When a robot's shoulder runs away, this piece under the inner arm hits a 24 mm round bolt head on the base and passes a blow of up to 47 kN into a polyurethane pad. It slides 7.5 mm to either side in a pocket 86 mm long, 69 mm wide and 29 mm deep, centred 109 mm from the shoulder axis, with a pad of 72 × 28 × 18 mm standing between it and each long wall, and hangs on three shoulder screws (8 mm shoulder 10 mm long, 13 mm head) spaced 26 mm along the arm. The base lies 9 mm below the arm's underside, the bolt head fills all but the top 1 mm of that gap and touches 103 or 78 mm from the axis, and 600 blocks are needed a year.

Bolt head and striker meet over 7 mm of height, and a 47 kN blow there dents any unhardened metal. C45 steel gives way at about 1500 MPa under such a narrow contact, so the dent is 47,000 ÷ (7 × 1500) = 4.5 mm wide and 0.2 mm deep, which does the stop no harm. In aluminium, at about half that pressure, it would be four times as deep. So the block is C45 steel, milled from flat bar in two set-ups and zinc plated.

It is 85.8 × 53.8 mm, leaving 0.2 mm of play in the pocket's length. Each flank has a recess 72 mm long and 10.4 mm deep. With the 7.6 mm between flank and pocket wall that makes the pad's 18 mm, and the pad is backed over its whole face. The block is 37 mm high: 29 mm fill the pocket, and a striker 8 mm high stands below the arm, 1 mm clear of the base. The striker is 56 mm long, from 66 to 122 mm off the axis, so it covers both bolt positions.

The bolt strikes about 19 mm below the pad's middle and tries to tilt the block. Three slots, 8.5 mm wide with 14 mm counterbores, let it slide on the screws while their heads hold it up. The material under the heads is 9.8 mm thick, so 10 mm shoulders tighten without gripping it.

The model, in CadQuery:

```python
"""Stop block. It slides, greased, between the ends of its pocket; three shoulder screws in slots keep it from tilting.

It is drawn upside down: z = 0 is the face against the pocket's roof, and the striker points up. x = 0 is the shoulder axis.
BLOCK_TOP, BLOCK_UNDER and ARM_UNDER are heights above the robot's mounting face, as the block hangs in the arm.
"""

import cadquery as cq

STOP_PLAY = 0.2  # of the block in its milled pocket, and under the screws' heads


def both_sides(*points):
    return [(x, side * y) for x, y in points for side in (1, -1)]


BLOCK_X = -109
BLOCK_L = 86
BLOCK_W = 54
BLOCK_R = 6
BLOCK_TOP = 203
BLOCK_UNDER = 166
BLOCK_TRAVEL, BLOCK_EDGE, STRIKER_END, BLOCK_SUNK = 7.5, 1, -122, 0.5  # only the block's striker stands out under the arm
BLOCK_HOLES = [(BLOCK_X + 26 * k, 0) for k in (1, 0, -1)]
BLOCK_SLOT_W = 8.5
BLOCK_BORE_W = 14
GUIDE_L = 10
J1_BUFFER_L = 72
J1_BUFFER_T = 18
ARM_UNDER = 174


def block_outline(play=0, travel=0):
    """The stop block's plan, or with its travel to each side that of its pocket."""
    return (
        cq.Sketch()
        .push([(BLOCK_X, 0)])
        .rect(BLOCK_L - play, BLOCK_W + 2 * travel - play)
        .reset()
        .vertices()
        .fillet(BLOCK_R - play / 2)
    )


def buffer_seats(depth):
    """A recess in each flank of the stop block."""
    return (
        cq.Workplane("XY")
        .pushPoints(both_sides((BLOCK_X, BLOCK_W / 2 + BLOCK_TRAVEL)))
        .box(J1_BUFFER_L, 2 * J1_BUFFER_T, depth, centered=(True, True, False))
        .edges("|Z")
        .fillet(BLOCK_R)
    )


def block_slots(width, z, height):
    return (
        cq.Workplane("XY", origin=(0, 0, z))
        .pushPoints(BLOCK_HOLES)
        .slot2D(2 * BLOCK_TRAVEL + width, width, 90)
        .extrude(height)
    )


height, depth = BLOCK_TOP - BLOCK_UNDER, BLOCK_TOP - ARM_UNDER
beside_striker = cq.Workplane("XY", origin=(STRIKER_END - BLOCK_L / 2, 0, depth - BLOCK_SUNK)).box(
    BLOCK_L, BLOCK_W, height, centered=(True, True, False)
)
block = (
    cq.Workplane("XY")
    .placeSketch(block_outline(STOP_PLAY))
    .extrude(height)
    .faces("<Z")
    .edges()
    .chamfer(BLOCK_EDGE)
    .cut(buffer_seats(depth))
    .cut(beside_striker)
    .cut(block_slots(BLOCK_SLOT_W, 0, height))
    .cut(block_slots(BLOCK_BORE_W, GUIDE_L - STOP_PLAY, height))
)

result = block
```
